- Fixed half of the union that brings oxygen into a cutting machine's manifold.
- Datum: the manifold's port face, measured outward.
- Port: 10.1 mm hole, 5.2 deep, for a torch-brazed joint; gas goes on through a 4.5 mm way.
- Mating hose tail: 60° conical nose, 14.1 mm at its largest, with a 5.5 mm bore.
- Union nut: M16 × 1.5 right-hand, 19 mm across flats; when tight it covers 7 mm of the nipple's thread.
- The nut must stay clear of the solder at the port.
- Oxygen at 4 bar; oil-free.
- Spanner torque: 25 N m, all of it through the brazed joint.
- Volume: 500 a year.

The seal is metal on metal, with no ring to burn in oxygen: a 60° cone opens from the 5.5 mm bore to 11.5 mm at the end face, and the hose tail's nose is drawn into it.

Brass C360 cuts cleanly and takes silver solder. Thread and cone come from one set-up, so the nose meets its seat squarely.

The nipple stands 12 mm out of the port. Its thread takes 8.5 mm, and the tight nut covers 7, which leaves 5 mm between nut and port face for the solder fillet. Behind the thread the neck is 13 mm, below the thread's root, so the die can run out.

A 10 mm spigot enters the port by 5 mm with 0.1 mm for solder. Its area is π × 10 × 5 = 157 mm², so 25 N m shears the joint at 32 MPa.

CAD program (build123d, mm):

```python
"""Oxygen inlet nipple. z = 0 is its outer end face, where the cone opens; the manifold's port face is at z = -12, and +z points outward."""

from collections import namedtuple
from math import radians, sqrt, tan
from build123d import *

POINT = 0.3  # height of a 118 degree drill point, in diameters


def tand(angle):
    return tan(radians(angle))


def seat(at, along, across=None):
    """The place of a piece whose own z points along."""
    return Plane(origin=at, z_dir=along, x_dir=across).location


def half_section(outside, inside=()):
    """Half the section of a round piece, from rows of (diameter, z) or (diameter, z, radius of the arc that ends there)."""
    rows = [*outside, *reversed(inside or [(0, outside[0][1]), (0, outside[-1][1])])]
    points = [Vector(row[0] / 2, 0, row[1]) for row in rows]
    edges = []
    for a, b, row in zip(points, points[1:] + points[:1], rows[1:] + rows[:1]):
        if len(row) > 2:
            rise = row[2] - sqrt(row[2] ** 2 - (b - a).length ** 2 / 4)
            edges.append(Edge.make_three_point_arc(a, (a + b) / 2 + Vector(b.Z - a.Z, 0, a.X - b.X).normalized() * rise, b))
        elif (b - a).length > 1e-6:
            edges.append(Edge.make_line(a, b))
    return Face(Wire(edges))


def drill(bores):
    """Drills, reams, taps and countersinks the piece that is being built. Each hole is open from 0.5 before its start."""
    tools = []
    for b in bores:
        rows = [(b.sink, -0.5), (b.sink, 0), (b.d, (b.sink - b.d) / 2)] if b.sink else [(b.tap or b.d, -0.5)]
        rows += [(b.tap, b.thread), (b.d, b.thread)] if b.tap else []
        rows += [(b.d, b.depth), (0, b.depth + POINT * b.d)]
        tools.append(seat(b.at, b.along) * Solid.revolve(half_section(rows), 360, Axis.Z))
    if tools:
        add(tools, mode=Mode.SUBTRACT)


Union = namedtuple("Union", "thread pitch screwed spigot bore mouth nut_af nut_foot floor nut_top shank barb tail")
SUPPLY = Union(16, 1.5, 8.5, 10, 5.5, 11.5, 19, -7, 5, 8, 9.5, 9, 33)
INLET_NIPPLE_L = 12
SPIGOT_IN = 5


def turned(outside, inside=(), holes=()):
    with BuildPart() as piece:
        revolve(half_section(outside, inside), Axis.Z)
        drill(holes)
    return piece.part


def nipple_rows(u, length):
    neck = u.thread - 2 * u.pitch
    return [(u.spigot - 0.6, -length - SPIGOT_IN), (u.spigot, -length - SPIGOT_IN + 0.3), (u.spigot, -length), (neck, -length), (neck, -u.screwed),
            (u.thread, -u.screwed), (u.thread, -0.8), (u.thread - 1.6, 0)]


def seat_rows(u, start, bore):
    return [(bore, start), (bore, -(u.mouth - bore) / 2 / tand(30)), (u.mouth, 0)]


u = SUPPLY
length = INLET_NIPPLE_L

result = turned(nipple_rows(u, length), seat_rows(u, -length - SPIGOT_IN, u.bore))
```
